A wall lamp's arm swings sideways on this turning upper half of its post. Heights are from the seam with the fixed half.

- Below: a greased steel spigot, 12.95 mm across and 11.5 high, in a post of 16.5. It has a ring groove, 2 mm wide at height 6 and 10.7 across at the floor, to hold the sleeve down.
- On the spigot stands a stop dog, 4.5 high, between radii of 3.4 and 6.3. Its round ends, 2 in radius, are centred 75 degrees apart at 4.4.
- Swing: 80 degrees each way.
- Above: a joint's neck ends at height 19.5. It has a mouth 10.6 across and 5 deep, then an M10 x 1 thread to a depth of 12.
- A 4.6 mm wire braid slides through.
- Loads: 17 N m bending, 12 N m against the stop.
- 20,000 a year; visible, dry rooms.

It turns on steel, so it is brass C360, which runs well on a greased spigot and cuts freely. It is turned from bar, then milled and drilled.

The socket is 13 mm wide and 11.8 deep, which leaves a 1.75 mm wall. The stop's track is milled in its roof: 75 + 2 x 80 = 235 degrees long and 4.5 deep. The dog bears on about 3 x 4.2 mm, so 12 N m at 4.4 mm means 2.7 kN and roughly 215 MPa. That needs a test.

On top, a plain collar 10.5 mm across fills the neck's mouth for 4 mm before the thread. At the collar 17 N m gives 167 MPa; a thread carrying it alone would see about 330, above the brass's yield. The 6 mm bore ends in a rounded mouth for the braid.

A cross hole holds a 1.5 mm pin that reaches 1 mm into the groove.

The part in OpenSCAD (millimetres):

```openscad
/* Post sleeve. Turns on the spigot until an end of its track meets the dog; its threaded top carries the first knuckle. */

$fn = 96;
eps = 0.01;

LAMP_D = 10;
LEAD_IN = 0.6;
WIRE_BORE = 6;
BORE_CHAMFER = 0.4;
POST_D = 16.5;
POST_SEAM = 10.5;
POST_TOP = 30;
POST_CHAMFER = 0.25;
SPIGOT_D = 13;
SLEEVE_DEPTH = 11.8;
PIN_D = 1.5;
PIN_Y = 6.25;
PIN_Z = 16.5;
SWING = 80;
DOG_H = 4.5;
DOG_ARC = 75;
TRACK_R = 4.4;  // the dog's track in the sleeve
TRACK_W = 4;
CORNER_D = 6.8;
MOUTH_L = 5;
IN_NECK = 10.5;  // how far the sleeve goes into the neck
RUN_OUT = 1;  // its thread's run-out
TUBE_D = 10.5;
NECK_THREAD_L = IN_NECK - MOUTH_L;
NECK_SHOULDER = NECK_THREAD_L + RUN_OUT;
BELL_D = 8;  // the bell mouth of each bore that ends in a neck
BELL_R = 4;

height = POST_TOP - POST_SEAM;

// Height of a carbide drill's point.
function drill_point(d) = d / 2 / tan(70);

function bell_depth(bore, d = BELL_D) = sqrt(pow(BELL_R, 2) - pow(BELL_R - (d - bore) / 2, 2));

// Rounds a bore that comes from below out to d at z = 0, for the braid to slide over.
module bell_mouth(bore, d = BELL_D) {
    depth = bell_depth(bore, d);
    sweep = asin(depth / BELL_R);
    steps = 16;
    rotate_extrude()
        polygon(concat(
            [[0, -depth]],
            [for (i = [0 : steps])
                let (a = sweep * i / steps)
                [bore / 2 + BELL_R * (1 - cos(a)), -depth + BELL_R * sin(a)]],
            [[d / 2, eps], [0, eps]]
        ));
}

// An arc slot on the wall's side of the post. The dog has the same round ends, so that it bears on their whole face.
module track(arc, h) {
    rotate(180 - arc / 2)
        rotate_extrude(angle = arc)
            translate([TRACK_R - TRACK_W / 2, 0])
                square([TRACK_W, h]);
    for (a = [-arc / 2, arc / 2])
        rotate(180 + a)
            translate([TRACK_R, 0, 0])
                cylinder(d = TRACK_W, h = h);
}

module sleeve() {
    top = height + IN_NECK;
    shoulder = top - NECK_SHOULDER;
    difference() {
        rotate_extrude()
            polygon([
                [0, 0],
                [POST_D / 2 - POST_CHAMFER, 0],
                [POST_D / 2, POST_CHAMFER],
                [POST_D / 2, height - POST_CHAMFER],
                [POST_D / 2 - POST_CHAMFER, height],
                [TUBE_D / 2, height],
                [TUBE_D / 2, shoulder],
                [LAMP_D / 2, shoulder],
                [LAMP_D / 2, top - LEAD_IN],
                [LAMP_D / 2 - LEAD_IN, top],
                [0, top]
            ]);
        translate([0, 0, -eps])
            cylinder(d = WIRE_BORE, h = top + 2 * eps);
        translate([0, 0, -eps])
            cylinder(d = SPIGOT_D, h = SLEEVE_DEPTH + eps);
        translate([0, 0, -eps])
            cylinder(
                r1 = SPIGOT_D / 2 + BORE_CHAMFER + eps,
                r2 = SPIGOT_D / 2 - eps,
                h = BORE_CHAMFER + 2 * eps
            );
    }
}

module dog_track() {
    translate([0, 0, SLEEVE_DEPTH - eps])
        track(DOG_ARC + 2 * SWING, DOG_H + eps);
}

module drilling() {
    translate([0, 0, SLEEVE_DEPTH])
        rotate_extrude()
            polygon([
                [0, -eps],
                [CORNER_D / 2, -eps],
                [CORNER_D / 2, DOG_H],
                [0, DOG_H + drill_point(CORNER_D)]
            ]);
}

module pin_hole() {
    translate([0, PIN_Y, PIN_Z - POST_SEAM])
        rotate([0, 90, 0])
            cylinder(d = PIN_D, h = 2 * POST_D, center = true);
}

difference() {
    sleeve();
    dog_track();
    drilling();
    translate([0, 0, height + IN_NECK])
        bell_mouth(WIRE_BORE);
    pin_hole();
}
```
